- Takes up the last gap behind a tapered bearing cup and so sets the preload of a crank's two bearings.
- The cup is 58 mm outside and 47 mm inside at its back face. Its bore in the housing is 57.995 mm.
- On the other side is a DIN 472 retaining ring, 58 x 2 mm.
- The bearing's roller cage, 44.8 mm across, turns just inside.
- The gap is measured with the cup loaded. It is 1 mm nominal and varies from 0.7 to 1.3 mm.
- Static, in grease.
- 30,000 a year, spread over all thicknesses.

What the fitter needs is a set of thicknesses in fine steps, so the ring is kept flat and plain and only its grade changes. I blank it from hard spring steel strip slightly over size and grind both faces, in grades of 0.01 mm from 0.7 to 1.3 mm. The 1 mm shim is the middle grade. Hard strip doesn't dent under the edge of the retaining ring, which would let the preload go, and it needs no heat treatment that could warp something so thin.

The outside is 57.7 mm, so it drops into the bore with 0.3 mm of play. The inside is 48 mm: it supports nearly all of the cup's back face and stays 1.6 mm clear of the turning cage all round.

CAD program (CadQuery, mm):

```python
"""Cup shim."""

import cadquery as cq

CUP_D = 58
SHIM_ID, SHIM_OD, SHIM_T = 48, CUP_D - 0.3, 1

# Ground in grades of 0.01 from 0.7 to 1.3. It is chosen last, from the gap between the loaded upper cup
# and its ring, and sets the preload of both bearings of its crank
shim = cq.Workplane("XY").circle(SHIM_OD / 2).circle(SHIM_ID / 2).extrude(SHIM_T)

result = shim
```
